Datum: the front face of the rear bulkhead and the deck plate's underside; distances forward and down, mm.

- Backbone of a launch deck that overhangs 0.68 m from a pipe crawler.
- Bulkhead: two M5 screws at ±14, 6 down. Gusset feet on top, held by M4 screws from below at 21, ±36.
- Deck plate above: M4 at 625, 136, 115 and 71 on the centreline; at 591, ±30; and at 449, 299 and 209, ±35. A junction box: M3 at 27, ±19.
- Tyre pairs on M5 axle screws, 5 down: at 411 and 561 on faces ±27, at 615 on faces ±22. Nose arms are also held by M4 screws at 628, 6 down.
- Loads: 12 N m at the root from the deck's weight; 600 N lengthwise, 10 below mid-thickness and up to 41 to one side, if a tyre hangs on a ledge.
- Every gram at the nose tips the machine.
- Wet. Three a year.

The keel must be stiff at the root and light at the nose. Aluminium 6061 plate, 12 mm thick, takes threads from above and in its edges. It is laser-cut in one outline, and all holes are drilled in a jig.

The spine is 36 mm wide. It widens to 80 mm at the bulkhead for the gussets, to 54 mm at two tyre pairs and to 44 mm at the nose. Slim cross arms reach the outer deck screws, so the plate is held near its edges without a full-width keel.

Two windows, 18 mm wide, lighten the front. Beside them 2 × 9 mm remain, with a modulus of 18 × 12²/6 = 432 mm³. Even the root's full 12 N m plus 600 N × 10 mm gives 18,000/432 = 42 MPa, and the pull itself adds 600/216 = 3 MPa. At 41 mm to one side it also bends the keel sideways: 600 × 41 = 24,600 N mm on a modulus of 12 × (36³ − 18³)/(6 × 36) = 2,268 mm³ adds 11 MPa. That is under 60 MPa in all, and 6061-T6 yields at about 240 MPa.

The part in FreeCAD (millimetres):

```python
"""Keel.

x runs aft from a point ahead of the nose, and z up from the floor. The bulkhead's front face is on x = 681,
the deck plate's underside on z = 26.
"""

import FreeCAD as App
import Part
from FreeCAD import Vector

DOWN = (0, 0, -1)
FORE = (-1, 0, 0)
SIDES = (-1, 1)  # near, far
PITCH = {1.4: 0.3, 2: 0.4, 3: 0.5, 4: 0.7, 5: 0.8, 6: 1.0}
CLEARANCE = {1.4: 1.6, 2: 2.4, 3: 3.4, 4: 4.5, 5: 5.5, 6: 6.6}
ROLL_X = 699
HUB_X = (-8, -2)
KEEL_Z = (14, 26)
DECK_END = 648
NOSE_X = 55
KEEL_WINDOWS = ((100, 222), (242, 372))  # a light nose keeps the weight on the tracks
HEAD_T = 10
HEAD_X = ROLL_X + HUB_X[0] - HEAD_T
KEEL_HALF, KEEL_TAIL_HALF, AXLE_Y, NOSE_ARM_T = 18, 40, 27, 5
AXLE_Z = 21
TYRE_XS = (66, 120, 270)
NOSE_ARM_SCREW = (53, 20)
GUSSET_T = 8
GUSSET_FOOT = 21
GUSSET_Y = KEEL_TAIL_HALF - GUSSET_T / 2
STRAP_X = 588
OUTRIGGERS = [(90, 30), (232, 35), (382, 35), (472, 35)]
DECK_SCREWS = [(56, 0), (545, 0), *[(x, s * y) for x, y in OUTRIGGERS for s in SIDES]]
TIE_BLOCK_SCREWS = [(STRAP_X + s * 22, 0) for s in SIDES]
KEEL_SCREWS = [(s * 14, sum(KEEL_Z) / 2) for s in SIDES]  # y, z
GUSSET_FOOT_SCREWS = [(HEAD_X - GUSSET_FOOT, s * GUSSET_Y) for s in SIDES]
JUNCTION_SCREWS = [(654, s * 19) for s in SIDES]


def on_z(z, points):
    return [(x, y, z) for x, y in points]


def on_y(y, points):
    return [(x, y, z) for x, z in points]


def on_x(x, points):
    return [(x, y, z) for y, z in points]


def oblong(x, half, radius):
    """A block of the keel's depth between two values of x, with its upright edges rounded."""
    box = Part.makeBox(x[1] - x[0], 2 * half, KEEL_Z[1] - KEEL_Z[0], Vector(x[0], -half, KEEL_Z[0]))
    upright = [e for e in box.Edges if e.BoundBox.ZLength > 1]
    return box.makeFillet(radius, upright)


def slot(x, y, r):
    """A round-ended bar of the keel's depth across the keel, its end centres at -y and y."""
    z = KEEL_Z[0]
    a, b = Vector(x + r, -y, z), Vector(x + r, y, z)
    c, d = Vector(x - r, y, z), Vector(x - r, -y, z)
    wire = Part.Wire([
        Part.LineSegment(a, b).toShape(),
        Part.Arc(b, Vector(x, y + r, z), c).toShape(),
        Part.LineSegment(c, d).toShape(),
        Part.Arc(d, Vector(x, -y - r, z), a).toShape(),
    ])
    return Part.Face(wire).extrude(Vector(0, 0, KEEL_Z[1] - z))


def drill(shape, points, way, d, depth, blind=False):
    way = Vector(*way)
    for p in points:
        p = Vector(*p)
        shape = shape.cut(Part.makeCylinder(d / 2, depth, p, way))
        if blind:
            shape = shape.cut(Part.makeCone(d / 2, 0, 0.3 * d, p + way * depth, way))
    return shape


def clear(shape, points, way, size, depth):
    return drill(shape, points, way, CLEARANCE[size], depth)


def tap(shape, points, way, size, depth, blind=True):
    shape = drill(shape, points, way, size, depth)
    if blind:
        shape = drill(shape, points, way, size - PITCH[size], depth + 2 * PITCH[size], blind=True)
    return shape


def mirrored(half):
    """An outline that is symmetric about its first axis, from one half."""
    return [*half, *[(u, -v) for u, v in reversed(half)]]


depth, nose = KEEL_Z[1] - KEEL_Z[0], AXLE_Y - NOSE_ARM_T

outline = mirrored([(HEAD_X, KEEL_TAIL_HALF), (DECK_END + 4, KEEL_TAIL_HALF), (DECK_END - 14, KEEL_HALF), (NOSE_X, KEEL_HALF)])
corners = [Vector(*p) for p in on_z(KEEL_Z[0], outline)]
keel = Part.Face(Part.makePolygon(corners + corners[:1])).extrude(Vector(0, 0, depth))

pads = [oblong((46, 84), nose, 3)]
pads += [oblong((x - 10, x + 10), AXLE_Y, 3) for x in TYRE_XS[1:]]
pads += [slot(x, y, 7) for x, y in OUTRIGGERS]
keel = keel.multiFuse(pads).removeSplitter()
for x in KEEL_WINDOWS:
    keel = keel.cut(oblong(x, KEEL_HALF / 2, 6))

keel = tap(keel, on_z(KEEL_Z[1], DECK_SCREWS + TIE_BLOCK_SCREWS), DOWN, 4, depth, blind=False)
keel = tap(keel, on_z(KEEL_Z[1], JUNCTION_SCREWS), DOWN, 3, depth, blind=False)
keel = clear(keel, on_z(KEEL_Z[1], GUSSET_FOOT_SCREWS), DOWN, 4, depth)
keel = tap(keel, on_x(HEAD_X, KEEL_SCREWS), FORE, 5, 12)
for s in SIDES:
    keel = tap(keel, [(x, s * AXLE_Y, AXLE_Z) for x in TYRE_XS[1:]], (0, -s, 0), 5, 9)
    keel = tap(keel, [(TYRE_XS[0], s * nose, AXLE_Z)], (0, -s, 0), 5, 9)
    keel = tap(keel, on_y(s * nose, [NOSE_ARM_SCREW]), (0, -s, 0), 4, 12.2)

result = keel
Part.show(result)
```
